A lock lever on a drone's arm has a sprung hook in its tip. I need the post on the arm that the hook snaps under, so the lever can't be knocked open.

Heights are from the surface of the arm, a 50 mm carbon tube. When latched, the 6 mm wide hook fills the space from 1.4 to 4.0 mm, and its tip stops 2.7 mm short of the post's axis. Below the tip, the hook's underside slopes back at 45°, to 5 mm from the axis at its lowest. It comes straight down from above and must be pushed aside by the post without anyone touching the button. Allow for scatter of a few tenths in the hook's height. The pull on the post reaches 110 N. An M3 button screw, head 5.7 mm across, goes down through the post into a thread inside the tube. Crop spray and washing are daily. 4,000 a year.

The post is round, so it works at any angle and can be turned, drilled and parted off in one set-up. Free-cutting 303 stainless suits that and stands the spray.

From the tube up there is an 8 mm foot, 1 mm high, then a 5 mm waist for the hook, then a 9 mm head. The waist's surface is 2.5 mm from the axis, just clear of the hook's tip, and the head overhangs it by 2 mm. The head's underside is at 4.8 mm. That leaves 0.8 mm above the hook, so it still snaps in when lever and hook scatter.

Above its edge the head tapers from 9 to 5.8 mm across, and this cone pushes the descending hook aside. The flat top, at 6.8 mm, is just wide enough for the screw's head. A 3.2 mm bore passes the M3 screw.

CAD program (build123d, mm):

```python
"""Keeper."""

from build123d import *

KEEPER_BORE = 3.2
KEEPER = [(4, 0), (4, 1), (2.5, 1), (2.5, 4.8), (4.5, 4.8), (4.5, 5.2), (2.9, 6.8)]  # radius, height


def plan(points):
    """A polygon; a third number rounds that corner."""
    clockwise = sum(a[0] * b[1] - a[1] * b[0] for a, b in zip(points, [*points[1:], points[0]])) < 0
    with BuildSketch() as sketch:
        Polygon(*[p[:2] for p in (points[::-1] if clockwise else points)], align=None)
        for x, y, r in (p for p in points if len(p) == 3):
            fillet(sketch.vertices().sort_by_distance((x, y, 0))[0], r)
    face = sketch.face()
    return Sketch([face if face.normal_at().Z > 0 else -face])


def turned(profile, plane=Plane.XY):
    """A profile of (radius, height), revolved about the plane's normal."""
    with BuildPart() as body:
        revolve(plan(profile).moved(Plane.XZ.location), Axis.Z)
    return body.part.moved(plane.location)


with BuildPart() as part:
    add(turned([(KEEPER_BORE / 2, 0), *KEEPER, (KEEPER_BORE / 2, KEEPER[-1][1])]))

result = part.part
```
